Please design the carrier for a projector's large mirror, 295 × 215 × 10 mm and 1.59 kg. The mirror hangs face down at 45°, and a fitter must be able to tilt it finely.

Origin is the centre of the mirror's front face, with z pointing out of the face; x runs up the slope along the 295 mm side. Behind the mirror is a fixed steel bridge, 32 mm from the mirror's front face. It has clearance holes for M6 studs at (−88.5, ±75.25) and (88.5, 0). A spring on each stud, working at 12 to 14 mm length and about 60 N, pushes the carrier off the bridge. Steel plates stand on both sides at y = ±125.

The mirror lies on three 1 mm foam pads. Clips with a 12 mm round body and an M4 screw hold its edges; their 19 mm flanges sit 11 mm above the carrier. Its lower edge must rest on something firm. Warm, dark cabinet; 200 a year.

A flat frame of 8 mm aluminium plate does the job. With 10 mm of mirror and 1 mm of pad it leaves 32 − 19 = 13 mm for the springs, the middle of their range.

The three studs screw straight into M6 threads through the plate, at the bridge's positions. Each spring pushes where its stud pulls, so the adjusting forces do not bend the frame.

Four clip threads lie beside the long edges at (±103.25, ±113.6). Two more at (−153.5, ±60) put clips under the lower edge, where they carry the mirror's 11 N down the slope. For these the plate runs 14 mm past the mirror at that end and on both sides: 309 × 243 mm in all. The clips' flanges overhang the long edges by 1.6 mm, which leaves 1.9 mm to each side plate for tilting. That is enough: the springs' 2 mm of range, over the 150.5 mm between two studs, tilts the mirror by 0.8° and moves the flanges about 0.5 mm sideways.

A 152 × 170 mm window takes out 0.56 kg and still leaves 9.5 mm of metal beside each stud. Outline, window and threads are milled in one plate, then anodised black.

The model, in build123d:

```python
"""Large mirror cell."""

from build123d import *

X, Y, Z = Vector(1, 0, 0), Vector(0, 1, 0), Vector(0, 0, 1)
CUT = Mode.SUBTRACT


def seat(point, way, across=None):
    """A place whose z points along way: out of the work, for a screw."""
    return Location(Plane(point, x_dir=across or (Y if abs(way.X) > 0.99 else X), z_dir=way))


def seats(way, xs, ys, zs):
    return [seat((x, y, z), way) for x in xs for y in ys for z in zs]


def raised(places, height):
    return [place * Pos(0, 0, height) for place in places]


def both(half, middle=0):
    return (middle - half, middle + half)


PITCH = {3: 0.5, 4: 0.7, 5: 0.8, 6: 1, 8: 1.25, 10: 1.5}
MIRROR_T = 10
PAD_T = 1
CELL_T = 8
CELL_TOP = -MIRROR_T - PAD_T
LARGE_MIRROR = (295, 215)
MIRROR_CLIP_R, CELL_MARGIN = 6, 14


def mirror_studs(size):
    return [Pos(size[0] * u, size[1] * v, CELL_TOP) for u, v in ((-0.3, -0.35), (-0.3, 0.35), (0.3, 0))]


def mirror_ledges(size):
    """The large mirror hangs face down, and stands with its lower edge on two more clips."""
    return seats(Z, [-size[0] / 2 - MIRROR_CLIP_R], both(60), [CELL_TOP]) if size == LARGE_MIRROR else []


def mirror_clips(size):
    return seats(Z, both(size[0] * 0.35), both(size[1] / 2 + MIRROR_CLIP_R + 0.1), [CELL_TOP]) + mirror_ledges(size)


def outline(points):
    """A sketch through corners (u, v), or (u, v, radius) where they are rounded."""
    if sum(a[0] * b[1] - b[0] * a[1] for a, b in zip(points, points[1:] + points[:1])) < 0:
        points = points[::-1]
    with BuildSketch() as sketch:
        Polygon(*[p[:2] for p in points], align=None)
        for u, v, radius in (p for p in points if len(p) == 3):
            fillet(sketch.vertices().sort_by_distance((u, v, 0))[0], radius)
    return sketch.sketch


def rectangle(us, vs, radius=0):
    return [(u, v, radius)[:3 if radius else 2] for u, v in ((us[0], vs[0]), (us[1], vs[0]), (us[1], vs[1]), (us[0], vs[1]))]


def prism(axis, points, span, mode=Mode.ADD, at=Location()):
    """An outline extruded over span along X (points are y, z), Y (x, z) or Z (x, y)."""
    plane, way = {"X": (Plane.YZ, X), "Y": (Plane.XZ, Y), "Z": (Plane.XY, Z)}[axis]
    face = at * Pos(way * span[0]) * Location(plane) * outline(points)
    run = (at * Pos(way * span[1])).position - (at * Pos(way * span[0])).position
    extrude(face, run.length, dir=run.normalized(), mode=mode)


def rod(d, span, places=(Location(),), mode=Mode.ADD):
    with Locations(*raised(places, sum(span) / 2)):
        Cylinder(d / 2, abs(span[1] - span[0]), mode=mode)


def bore(d, span, places=(Location(),)):
    rod(d, span, places, CUT)


def tap(places, thread, depth):
    """A thread to depth under each place, drilled three pitches further."""
    bore(thread, (0, -depth), places)
    bore(thread - PITCH[thread], (-depth, -depth - 3 * PITCH[thread]), places)


def window(places, size, radius, span, play=0, mode=CUT):
    with BuildSketch() as sketch:
        RectangleRounded(size[0] + play, size[1] + play, radius)
    extrude([place * sketch.face() for place in raised(places, span[0])], span[1] - span[0], mode=mode)


size = LARGE_MIRROR

span = (CELL_TOP - CELL_T, CELL_TOP)
with BuildPart() as part:
    prism("Z", rectangle((-size[0] / 2 - CELL_MARGIN * bool(mirror_ledges(size)), size[0] / 2), both(size[1] / 2 + CELL_MARGIN), 6), span)
    window([Location()], (size[0] * 0.6 - 25, size[1] - 45), 10, span)
    tap(mirror_studs(size), 6, CELL_T)
    tap(mirror_clips(size), 4, CELL_T)

result = part.part
```
